Background: the tail of a parcel robot needs a weather cover over its frame and electronics, which a technician can take off with hand tools. Sizes in mm, seen from behind; x from the middle, z from the road.

- Four studs with M5 threads, their ends in one plane, 15 behind the frame: x ±240, z 502 and x ±330, z 260.
- Skirt below ends at z 210; locker above starts at z 523. Body width 780.
- Two lamps, 120 x 36, at x ±285, z 440; each has a flange, 134 x 50, that is glued to the inside of the cover.
- Two 19 mm ultrasonic probes at x ±120, z 300, in rubber sleeves that snap into a 19 mm hole.
- A charge socket, 26 across, at x 62, z 433, and a key switch, 22 across, at x 0, z 433. Both reach through the cover from a sealed drawer on rubber mounts, so they move a little.
- Sun and rain; 60 a year.

A flat cover with a turned-in rim is stiff enough to hang on four screws. I form it in 3 mm ASA as a tray, 780 x 306 and 16 deep, with 1 degree of draft and rounded edges. At 60 a year a simple mould is all it can carry. The tray leaves more than 2 mm to the skirt and more than 3 mm to the locker, so it comes straight off to the rear.

All openings are routed in one setting, face down. The studs bear on the inside of the face, and the screw holes are 8 mm, with 15 mm washers under the screw heads. That gives an M5 screw 1.5 mm each way. Full sun warms the cover some 40 K above the workshop, and the outer holes then move 1.2 mm. Even a 6.6 mm hole, the usual size for M6, would give only 0.8 mm, about what 330 mm of ASA grows in 27 K, and so fall 0.4 mm short.

Socket and switch get holes of 36 and 28 mm, so there are 5 and 3 mm round them and the floating drawer never knocks on the cover. The lamp windows are 1 mm larger than the lamps; the probes get 19 mm holes.

The model, in build123d:

```python
"""Rear cover, drawn as seen from behind: x is the brief's x, y is the height above the road (the brief's z), and z points to the rear, with the outer face at z = 0."""

import math
from collections import defaultdict
from build123d import *

SIDES = (-1, 1)
HALF_WIDTH = 390
WALL = 3
DRAFT = 1
EDGE_R = 5
PROBE_D = 19
ARCH_R = 172
ARCH_Z = 156
SEAM_Z = (210, 213)
COVER_TOP = 519
REAR_RIM = 582
REAR_FACE = 598
REAR_PROBE_X = 120
REAR_PROBE_Z = 300
TAIL_LAMP_X, TAIL_LAMP_Z, TAIL_LAMP = 285, 440, (120, 36)
TOP_Z = 505
RAIL_X = 330
REAR_STUDS = [(s * x, z) for s in SIDES for x, z in ((240, TOP_Z - 3), (RAIL_X, 260))]
WALL_Z = 433
CHARGE_X = -62
SWITCH_NECK = 22
COVER_HOLE = 8  # leaves an M5 screw 1.5 each way; the outer holes move 1.2 in the sun
HANGING = (Align.CENTER, Align.CENTER, Align.MAX)


def tan(degrees):
    return math.tan(math.radians(degrees))


def outline(points, mode=Mode.ADD):
    """In the open BuildSketch: a polygon through (x, y) or (x, y, corner radius)."""
    if sum(a[0] * b[1] - b[0] * a[1] for a, b in zip(points, points[1:] + points[:1])) < 0:
        points = points[::-1]
    face = Face(Wire.make_polygon([p[:2] for p in points]))
    for x, y, radius in (p for p in points if len(p) > 2 and p[2]):
        face = face.fillet_2d(radius, [face.vertices().sort_by_distance((x, y, 0))[0]])
    add(face, mode=mode)


def sharp_edges(part, least):
    """The edges at which two faces meet at more than so many degrees."""
    beside = defaultdict(list)
    for face in part.faces():
        for edge in face.edges():
            beside[edge].append(face.normal_at(edge @ 0.5))
    return [edge for edge, ways in beside.items() if len(ways) == 2 and ways[0].get_angle(ways[1]) > least]


def edge_radius(inset, outside=EDGE_R):
    return outside - 0.85 * inset


def tray_body(us, vs, deep, inset, arches=()):
    """A shallow tray that opens toward -z, with its face at z = 0; with an inset, the room inside it."""
    reach = deep + 12 - inset
    flare = reach * tan(DRAFT)
    with BuildPart() as body:
        with BuildSketch(Plane.XY.offset(-inset - reach)):
            outline([(u + i * (flare - inset), v + j * (flare - inset)) for (u, i), (v, j) in (((us[0], -1), (vs[0], -1)), ((us[1], 1), (vs[0], -1)), ((us[1], 1), (vs[1], 1)), ((us[0], -1), (vs[1], 1)))])
        extrude(amount=reach, taper=DRAFT)
        for u in arches:
            with Locations((u, ARCH_Z, -inset)):
                Cone(ARCH_R + inset - flare, ARCH_R + inset, reach, align=HANGING, mode=Mode.SUBTRACT)
        fillet([e for e in sharp_edges(body.part, 40) if -reach < e.center().Z < -inset - 1], edge_radius(inset) + 1)
        fillet(body.faces().sort_by(Axis.Z)[-1].edges(), edge_radius(inset))
    return body.part


def rear_cover_body(inset):
    return tray_body((-HALF_WIDTH, HALF_WIDTH), (SEAM_Z[1], COVER_TOP), REAR_FACE - REAR_RIM, inset)


def cut_outs(rounds, squares=()):
    """What the router takes out of a tray's face: (spots, d) and (spots, wide, high)."""
    with BuildSketch() as cuts:
        for spots, d in rounds:
            with Locations(*spots):
                Circle(d / 2)
        for spots, wide, high in squares:
            with Locations(*spots):
                RectangleRounded(wide, high, 3)
    return cuts.sketch


def rear_cover_cuts():
    return cut_outs([(REAR_STUDS, COVER_HOLE), ([(s * REAR_PROBE_X, REAR_PROBE_Z) for s in SIDES], PROBE_D), ([(-CHARGE_X, WALL_Z)], 36), ([(0, WALL_Z)], SWITCH_NECK + 6)],
                    [([(s * TAIL_LAMP_X, TAIL_LAMP_Z) for s in SIDES], TAIL_LAMP[0] + 1, TAIL_LAMP[1] + 1)])


body = rear_cover_body
deep = REAR_FACE - REAR_RIM
cuts = rear_cover_cuts()

with BuildPart() as cover:
    add(body(0))
    split(bisect_by=Plane.XY.offset(-deep))
    add(body(WALL), mode=Mode.SUBTRACT)
    extrude(cuts, WALL + 1, both=True, mode=Mode.SUBTRACT)

result = cover.part
```
